The front clevis of a bed actuator turns slowly on an M8 bolt as the bed section rises. Its steel eye is 10.2 mm, too wide for the bolt, and each of its two cheeks needs a liner. That makes two per actuator, or 100,000 a year, and one design should serve both sides.

From the clevis's mid-plane, a cheek runs from 3.1 to 9.5 mm and ends in a spot face 17 mm across. The frame's 6 mm lug sits between the cheeks. The bolt's head and its nut, both 13 mm across flats, should bear 12.5 mm from the mid-plane. The bolt is plain for 23 mm under its head.

The actuator pushes with 3,500 N, always the same way, so each liner takes 1,750 N. It gets no grease, and is wiped and dripped on.

Each liner carries 1,750 N on the bolt over 8 x 6.2 mm inside its cheek, which is 35 MPa. Glass-filled PA6 stands that at a slow swing, does not rust and needs no grease.

The body is 10.3 mm across, a 0.1 mm press in the eye, and a chamfer 0.6 mm long starts it. It ends 3.3 mm from the mid-plane, 0.2 mm inside the cheek, so it cannot rub on the frame's lug. The bore is 8.2 mm and opens to 8.4 mm at the foot, which frees the core pin.

A 16 mm flange rests on the spot face and stops the pressing. Bolt head or nut then holds it there. The flange is straight for 1.5 mm and cones to 12 mm at the top, 12.5 mm from the mid-plane. With 25 mm between head and nut, the bolt's 23 mm of plain shank reaches past the far cheek, so no thread bears inside either cheek. The tool parts under the flange.

The part in FreeCAD (millimetres):

```python
"""Eye bush."""

import FreeCAD as App
import Part
from FreeCAD import Vector

SLOT_W = 6.2
EYE_D = 10.2
BUSH_TOP = 12.5
BUSH_FLANGE_D = 16
SPOT_Z = 9.5
BUSH_BORE = 8.2
BUSH_GRIP = 0.1


def turned(*outline):
    """A body of revolution about z from (diameter, z) corners."""
    points = [Vector(d / 2, 0, z) for d, z in outline]
    profile = Part.Face(Part.makePolygon(points + points[:1]))
    return profile.revolve(Vector(0, 0, 0), Vector(0, 0, 1), 360)


def eye_liner(*flange):
    """Pressed into one cheek of a clevis up to its flange, where the bolt's head or nut keeps it."""
    d, foot = EYE_D + BUSH_GRIP, SLOT_W / 2 + 0.2
    return turned((BUSH_BORE + 0.2, foot), (d - 0.6, foot), (d, foot + 0.6), (d, SPOT_Z), *flange, (BUSH_BORE, BUSH_TOP))


result = eye_liner((BUSH_FLANGE_D, SPOT_Z), (BUSH_FLANGE_D, SPOT_Z + 1.5), (BUSH_FLANGE_D - 4, BUSH_TOP))
Part.show(result)
```
